The floor pan of a rolling battery cabinet has four folded rims that don't meet at the corners. We need a piece that ties two rims together in each corner, above a castor that may carry 620 N.

Take the corner where the rims' inner faces would cross as datum. The rims are 2 mm steel and end 20 above the pan's underside. One stops 2 short of the corner, the other 4 short. The pan's floor is 2 thick, and its inside bend ends 4 above the underside.

Two things are in the way: a nut on one rim, whose near edge is 23.3 from the corner, and a castor nut on the floor, whose edge comes as near as 5.2 to a rim. The piece is joined permanently before the pan is coated. Four go into each cabinet, 8,000 a year.

An L of 2 mm DC01, the same steel and thickness as the rims, can be spot-welded to both and coated with them.

The legs are 22 long. That ends 1.3 before the nut on the rim, and it still lies flat on 18 of each rim, enough for the welding electrodes. At 2 thick, the legs stay 3.2 clear of the castor nut.

The height is 15. With its top flush with the rims, the angle starts 5 above the pan's underside, so it clears the floor's bend by 1 and lies flat on both faces.

At 8,000 a year a small progressive die makes sense. The piece hangs on the strip by one leg while the other is bent up. It has no holes, and one shape fits all four corners.

CAD program (OpenSCAD, mm):

```openscad
// Corner angle. Spot-welded into a corner of the base, it ties two rims together over a castor

$fn = 96;

BASE = 2;
CORNER_ANGLE = [22, 15];

leg = CORNER_ANGLE[0];
height = CORNER_ANGLE[1];

// A square from the origin, rounded at the origin only.
module rounded_corner(size, radius) {
    translate([radius, radius]) circle(radius);
    translate([radius, 0]) square([size - radius, size]);
    translate([0, radius]) square([size, size - radius]);
}

// The section of a folded sheet, its outer faces on the axes. radius: inside the bend.
module folded(leg, t, radius) {
    difference() {
        rounded_corner(leg, radius + t);
        translate([t, t]) rounded_corner(leg, radius);
    }
}

translate([0, 0, -height])
    linear_extrude(height)
        folded(leg, BASE, BASE);
```
